One plate carries everything on a robot's back, so that the plastic shell can come off without unplugging anything.

Datum: the middle of the display's back face; u across, v up, w outward.

1. Display: 288 × 496 mm, 3.1 kg, M4 threads at u ±50, v ±50.
2. Frame tabs: faces at w −4, M4 threads at u ±143, v ±260, each 28 mm high.
3. Shell: inner face at w 25. Its M4 screws enter from outside at u ±60, v ±300.
4. A pod with the emergency stop sits at w 25, with M4 screws from outside at u ±32, v 304 and 380; its leads pass at v 322. A 200 N blow acts 34 mm outside its seat at v 355, downward and 15 degrees inward.
5. Two buttons and a socket, M16, through a face at w 25: u −45, 0 and 45, v −350.
6. 200 a year.

The faces lie at two levels: the display and frame tabs at w 0 and −4, the shell and controls at w 25. A 4 mm plate fills the lower level exactly, and a double bend at each end lifts it to the upper one. The steps stand at v ±281, past the display's ends at ±248.

I cut it from 5052-H32 sheet, which bends well. The spine is 160 mm wide. Arms 28 mm high reach out to the frame tabs. Beyond the steps, a 90 mm tongue carries the pod and a 124 mm one the buttons and socket. Two windows, 100 × 150 mm, lie above and below the display's mount.

The blow bends the upper tongue with at most about 5.2 N m. At the 25 mm lead hole 65 mm of width remain, or 173 mm³, so the stress is 30 MPa.

Screws that enter from outside meet pressed-in nuts. The 16.2 mm holes hold the buttons and socket directly.

The model, in FreeCAD:

```python
"""Rear plate. It carries the rear display, and its ends reach back to the rear shell. Their tongues carry the pod, the buttons and the socket."""

import math
import FreeCAD as App
import Part
from FreeCAD import Vector


def pairs(*points):
    """Each point and its mirror image across x = 0."""
    return [(side * x, *rest) for x, *rest in points for side in SIDES]


def corners(x, y):
    return pairs((x, -y), (x, y))


SIDES = (1, -1)  # right, left, seen from behind the robot
CLEAR = {3: 3.4, 4: 4.5, 5: 5.5, 6: 6.6, 8: 9}  # clearance holes
CLINCH_HOLE = 5.4
SHEET = 2  # only the default of folded(); this plate is REAR_T thick
REAR_WALL = 3
REAR_DISPLAY_DEPTH = 28
REAR_VESA = 50
REAR_SCREWS = corners(60, 300)
STOP_LEADS_AT = (0, 322)
POD_SCREWS = pairs((32, 304), (32, 380))
PORTS = (-45, -350), (0, -350), (45, -350)
PORT_HOLE, PORT_ROOM = 16.2, 25
PROFILE = 30
UPRIGHT_X = 110
CHEEK_X = UPRIGHT_X + PROFILE / 2
FLANGE = 32
FLANGE_SCREW_X = 143
REAR_T, REAR_SPINE, REAR_ARM_V, REAR_ARM_W, REAR_STEP_V, REAR_END = 4, 160, 260, 28, 281, 312
TONGUES = ((90, 390), (124, -368))  # width and end
REAR_PLATE_SCREWS = corners(FLANGE_SCREW_X, REAR_ARM_V)


def folded(*points, thickness=SHEET, bend=1):
    """The section of a bent sheet, by the corners of its middle line. bend: the inner radius, in thicknesses."""
    radius = (bend + 0.5) * thickness
    points = [Vector(0, y, z) for y, z in points]

    def shifted(point, direction, distance):
        return point + Vector(1, 0, 0).cross(direction).normalize() * distance

    def face_line(distance):
        """One face of the sheet, at a distance from the middle line: its edges, its start and its end."""
        edges = []
        first = start = shifted(points[0], points[1] - points[0], distance)
        for before, corner, after in zip(points, points[1:], points[2:]):
            u = (corner - before).normalize()
            v = (after - corner).normalize()
            half = u.getAngle(v) / 2
            trim = radius * math.tan(half)
            middle = corner + (v - u).normalize() * (radius / math.cos(half) - radius)
            a = shifted(corner - u * trim, u, distance)
            b = shifted(middle, u + v, distance)
            c = shifted(corner + v * trim, v, distance)
            edges += [Part.LineSegment(start, a).toShape(), Part.Arc(a, b, c).toShape()]
            start = c
        end = shifted(points[-1], points[-1] - points[-2], distance)
        edges.append(Part.LineSegment(start, end).toShape())
        return edges, first, end

    upper, upper_start, upper_end = face_line(thickness / 2)
    lower, lower_start, lower_end = face_line(-thickness / 2)
    end_cap = Part.LineSegment(upper_end, lower_end).toShape()
    start_cap = Part.LineSegment(lower_start, upper_start).toShape()
    return Part.Face(Part.Wire(upper + [end_cap] + lower[::-1] + [start_cap]))


def holes(groups):
    """Cylinders for (diameter, places) groups."""
    return [
        Part.makeCylinder(diameter / 2, 2 * REAR_DISPLAY_DEPTH, Vector(x, y, -REAR_DISPLAY_DEPTH))
        for diameter, places in groups
        for x, y in places
    ]


low, high = -REAR_T / 2, REAR_DISPLAY_DEPTH - REAR_WALL - REAR_T / 2
section = folded((-REAR_END, high), (-REAR_STEP_V, high), (-REAR_STEP_V, low), (REAR_STEP_V, low), (REAR_STEP_V, high), (REAR_END, high), thickness=REAR_T)
pattern = holes([(CLEAR[4], corners(REAR_VESA, REAR_VESA)), (CLEAR[4] + 1, REAR_PLATE_SCREWS), (CLINCH_HOLE, REAR_SCREWS + POD_SCREWS), (PORT_ROOM, [STOP_LEADS_AT]), (PORT_HOLE, PORTS)])

spine = section.translated(Vector(-REAR_SPINE / 2, 0, 0)).extrude(Vector(REAR_SPINE, 0, 0))
added = []
arm_length = 2 * (CHEEK_X + FLANGE)
for y in (-REAR_ARM_V, REAR_ARM_V):
    added.append(Part.makeBox(arm_length, REAR_ARM_W, REAR_T, Vector(-arm_length / 2, y - REAR_ARM_W / 2, -REAR_T)))
for width, end in TONGUES:
    y = min(end, math.copysign(REAR_END, end))
    added.append(Part.makeBox(width, abs(end) - REAR_END, REAR_T, Vector(-width / 2, y, high - REAR_T / 2)))
plate = spine.multiFuse(added).removeSplitter()

windows = []
for y in (-310 / 2, 310 / 2):
    window = Part.makeBox(100, 150, REAR_T, Vector(-100 / 2, y - 150 / 2, -REAR_T))
    upright = [e for e in window.Edges if e.BoundBox.ZLength > REAR_T / 2]
    windows.append(window.makeFillet(15, upright))
plate = plate.cut(windows)
plate = plate.cut(pattern)

result = plate.removeSplitter()
Part.show(result)
```
